- Two cheeks hold a carrier that turns over between them on an 8 mm axle. Datum: the axle's axis; distances run to the rear and up.
- The axle runs in a pressed bush, 12 mm outside and 8 mm long.
- A motor, 42 mm square with a 22 mm boss and M3 threads on a 31 mm square, sits on one cheek 95 mm to the rear, at axle height. A T5 toothed belt, 340 mm long on two 30-tooth pulleys, joins it to the axle; the belt has no tensioner of its own.
- The fork's back plate has M4 threads 126 mm to the rear, 1 and 27 mm below the axis.
- A nut plate crosses 6 mm above the axis, from 119 mm rearward.
- Two 7 mm screw heads on the carrier reach into one cheek's plane, 31 mm before and behind the axis and 14.6 mm above it. They must stop the turn 2° beyond 0 and 180°.
- At full lift a rack is 26 mm above the axis.
- Load: 470 N upward push, half on each cheek.
- 300 a year.

The same cheek serves both sides; on one of them the motor's holes stay empty. It is laser-cut from 8 mm 6061-T6, as thick as the bush is long. The bush's hole is reamed, and the part is anodised.

The nose around the axle is also the turning stop. It is 20 mm high, so a screw head, whose edge is 11.1 mm from the axis, stops after 1.1 mm, or 2° at 31 mm. The nose ends 12 mm in front of the axle, and the heads swing freely round it.

Towards the rear the cheek widens to carry the motor, reaching 22 mm above the axis, under the rack. Its rear top corner is cut down to 5 mm, 1 mm below the nut plate.

The belt is tightened by shifting the motor. Round holes would give it only 0.2 mm of play, so the four screws pass through slots of 3.4 × 5.4 mm and the boss through a slot of 22.5 × 24.5 mm, all long from front to rear. The motor can shift 1.2 mm each way.

The motor's pulley covers these screws, and no hex key reaches them once the belt is on. They are therefore hexagon-head screws, M3 × 12 on washers, which an open 5.5 mm spanner turns from the side, in the 9 mm between cheek and pulley.

The nose is lightly loaded: 235 × 40 / (8 × 20² / 6) = 18 MPa. The joint is less sure. At full push each M4 screw sees 235 × 126 / 26 = 1,140 N sideways, which may exceed its grip. The lift's current must be limited while pressing, and the joint tested.

The part in build123d (millimetres):

```python
"""Fork cheek. The axle's axis is at x = 172, z = 185; x runs to the front, z up."""

from build123d import *

PLATE = 8
WALL = 10
RAIL_HEIGHT = 16
COLUMN_X = (RAIL_HEIGHT, RAIL_HEIGHT + WALL)
SLIDE_X = COLUMN_X[1] + RAIL_HEIGHT
AXLE_BUSH = 12
CARRIER_X = 172
CARRIER_Z = 185
FORK_Z = (CARRIER_Z - 34, CARRIER_Z + 6)
TURN_MOTOR_X = 77
MOTOR_SHIFT = 1  # added to the motor's holes each way, to tighten the belt
CLEAR = {3: 3.4, 4: 4.5, 5: 5.5, 6: 6.6}
RIGHT = (1, 0, 0)
BACK = (0, 1, 0)
BELOW = (Align.CENTER, Align.CENTER, Align.MAX)
CUT = Mode.SUBTRACT


def grid(du, dv, at=(0, 0), nu=2, nv=2):
    return [(at[0] + du * (i - (nu - 1) / 2), at[1] + dv * (j - (nv - 1) / 2)) for i in range(nu if du else 1) for j in range(nv if dv else 1)]


def on(way, level, points=((0, 0),)):
    """Places on the face that looks along way; the points are the other two coordinates, in the order x, y, z."""
    k = [abs(v) for v in way].index(1)
    return [Location(Plane((*p[:k], level, *p[k:]), x_dir=BACK if k == 0 else RIGHT, z_dir=way)) for p in points]


MOTOR_SCREWS = grid(31, 31)
FORK_SCREWS = grid(0, 26, (SLIDE_X + PLATE / 2, sum(FORK_Z) / 2))


def outline(*corners, mode=Mode.ADD):
    """A polygon of corners (u, v) or (u, v, radius), anticlockwise."""
    with BuildSketch(mode=Mode.PRIVATE) as shape:
        Polygon(*[c[:2] for c in corners], align=None)
        for u, v, r in (c for c in corners if len(c) == 3):
            fillet(shape.vertices().sort_by_distance((u, v, 0))[0], r)
    add(shape.sketch, mode=mode)


def holes(spots, d, depth):
    with Locations(*spots):
        Cylinder(d / 2, depth, align=BELOW, mode=CUT)


low, notch = FORK_Z[0] - CARRIER_Z, FORK_Z[1] - 1 - CARRIER_Z
with BuildPart() as p:
    with BuildSketch(Plane.XZ), Locations((0, CARRIER_Z)):
        outline((SLIDE_X - 1, low, 2), (TURN_MOTOR_X + 24, -22, 5), (CARRIER_X - 40, -10, 10), (CARRIER_X + 12, -10, 8), (CARRIER_X + 12, 10, 8),
                (CARRIER_X - 40, 10, 10), (TURN_MOTOR_X + 24, 22, 5), (TURN_MOTOR_X - 23, 22, 2), (TURN_MOTOR_X - 23, notch, 2), (SLIDE_X - 1, notch, 2))
    extrude(amount=PLATE)
    with BuildSketch(Plane.XZ), Locations((TURN_MOTOR_X, CARRIER_Z)):  # slots for the motor's boss and its hexagon-head screws
        SlotOverall(22.5 + 2 * MOTOR_SHIFT, 22.5)
        with Locations(*MOTOR_SCREWS):
            SlotOverall(CLEAR[3] + 2 * MOTOR_SHIFT, CLEAR[3])
    extrude(amount=PLATE, mode=CUT)
    holes(on(BACK, 0, [(CARRIER_X, CARRIER_Z)]), AXLE_BUSH, PLATE)
    holes(on(BACK, 0, FORK_SCREWS), CLEAR[4], PLATE)

result = p.part
```
